Students plug a robot's battery in at the front of its body, and the fixed half of that connector needs a mount. Take the centre of a bolt pattern on the right side plate's inner face as datum: x forward, y up, z inward.
- Pattern: 8 mm hole, four No. 2 screws on a 16.7 mm circle, one of them straight ahead. Tips reach z = 4.8.
- The body's front edge is at x = 19. The plug must be gripped outside it.
- Connector: XT60 panel type, mouth forward. Its body is 16 mm high, 8 wide and 16 long; its flange is 29 × 10 × 4 mm, with M2.5 inserts 23 mm apart, one above the other. The mating plug is 16 × 8 mm.
- A cross bar passes below y = -18.9, near the front edge.
- Mating a tight plug pushes rearward with 40 N.
- Indoors, plugged daily; 200 a year.

The 40 N push sets the shape: the nearer the connector is to the plate, the less it bends the bracket. Its axis can't go much below z = 11, where the 8 mm body still clears the screws' tips by 2.2 mm.

One bend is enough. A foot lies on the plate, and a web stands across the body's front edge with its outside at x = 19, so the plug's grip stays outside. I use 1.6 mm 5052-H32, cut by laser, folded and anodised black.

The bracket is 31 mm high, which leaves 2.6 mm of metal beyond each 2.7 mm screw hole and stays 3.4 mm above the cross bar. Through the foremost bolt hole the section resists with 12.2 mm³, so 40 N × 10.2 mm makes 33 MPa: little enough for daily plugging.

The connector's flange sits behind the web, and a window of 16.6 × 8.6 mm lets the plug through with 0.6 mm of play.

CAD program (OpenSCAD, mm):

```openscad
// Coupler bracket. The foot lies on z = 0 about its hole pattern, the web toward +x.
// On the right plate +y points down, against the brief's y; the bracket is the same either way up.

$fn = 96;

SHEET = 1.6;
BEND_R = 1.6;                               // inside
BEND = BEND_R + SHEET;                      // from a face's outside to the end of its bend
WIDTH = 24.5;                               // the foot reaches half of this behind the pattern's centre
BIG_HOLE = 8;
SMALL_HOLE = 2.3;
HOLE_CIRCLE = 16.7;
HOLE_R = HOLE_CIRCLE / 2;
BELLY_X = -104;
HIP_WEB_X = 85;
COUPLER = [16, 8, 16];
COUPLER_OUT = 11;
COUPLER_HOLES = 23;
COUPLER_SCREW_HOLE = 2.7;
PLUG_PLAY = 0.6;
PANEL_REACH = -BELLY_X - HIP_WEB_X;
PANEL_W = 31;
PANEL_H = 19.5;
FOOT_CORNER_R = 8;
WEB_CORNER_R = 3;
WINDOW_CORNER_R = 0.5;
eps = 0.01;

// The side plate's pattern: an 8 mm hole and four for 2-56 screws.
module hole_pattern(centre = BIG_HOLE) {
    circle(d = centre);
    for (a = [0 : 90 : 270])
        rotate(a) translate([HOLE_R, 0]) circle(d = SMALL_HOLE);
}

function arc(centre, r, from, to, steps = 24) =
    [for (i = [0 : steps])
        let (a = from + (to - from) * i / steps)
        centre + r * [cos(a), sin(a)]];

// A quarter turn of the sheet; its outer faces run along +x and +y from the origin.
// Both ends run on by eps, into the flat sheet.
module bend_section(inside = BEND_R, outside = BEND) {
    centre = [outside, outside];
    end = outside + eps;
    polygon(concat(
        arc(centre, outside, 180, 270),
        [[end, 0], [end, outside - inside]],
        arc(centre, inside, 270, 180),
        [[outside - inside, end], [0, end]]
    ));
}

module panel_foot_face() {
    root = PANEL_REACH - BEND;
    half = PANEL_W / 2;
    difference() {
        hull() {
            for (side = [-1, 1])
                translate([-WIDTH / 2 + FOOT_CORNER_R, side * (half - FOOT_CORNER_R)])
                    circle(FOOT_CORNER_R);
            translate([root - 1, -half]) square([1, PANEL_W]);
        }
        hole_pattern();
    }
}

// y runs away from the plate. The window passes an XT60 plug.
module panel_web_face() {
    half = PANEL_W / 2;
    difference() {
        hull() {
            translate([-half, BEND]) square([PANEL_W, 1]);
            for (side = [-1, 1])
                translate([side * (half - WEB_CORNER_R), PANEL_H - WEB_CORNER_R])
                    circle(WEB_CORNER_R);
        }
        translate([0, COUPLER_OUT]) {
            offset(r = WINDOW_CORNER_R) offset(delta = -WINDOW_CORNER_R)
                square([COUPLER[2] + PLUG_PLAY, COUPLER[1] + PLUG_PLAY], center = true);
            for (side = [-1, 1])
                translate([side * COUPLER_HOLES / 2, 0]) circle(d = COUPLER_SCREW_HOLE);
        }
    }
}

module bracket() {
    linear_extrude(SHEET) panel_foot_face();
    translate([PANEL_REACH, PANEL_W / 2, 0])
        rotate([90, 0, 0])
            linear_extrude(PANEL_W) rotate(90) bend_section();
    translate([PANEL_REACH - SHEET, 0, 0])
        rotate([90, 0, 90])
            linear_extrude(SHEET) panel_web_face();
}

bracket();
```
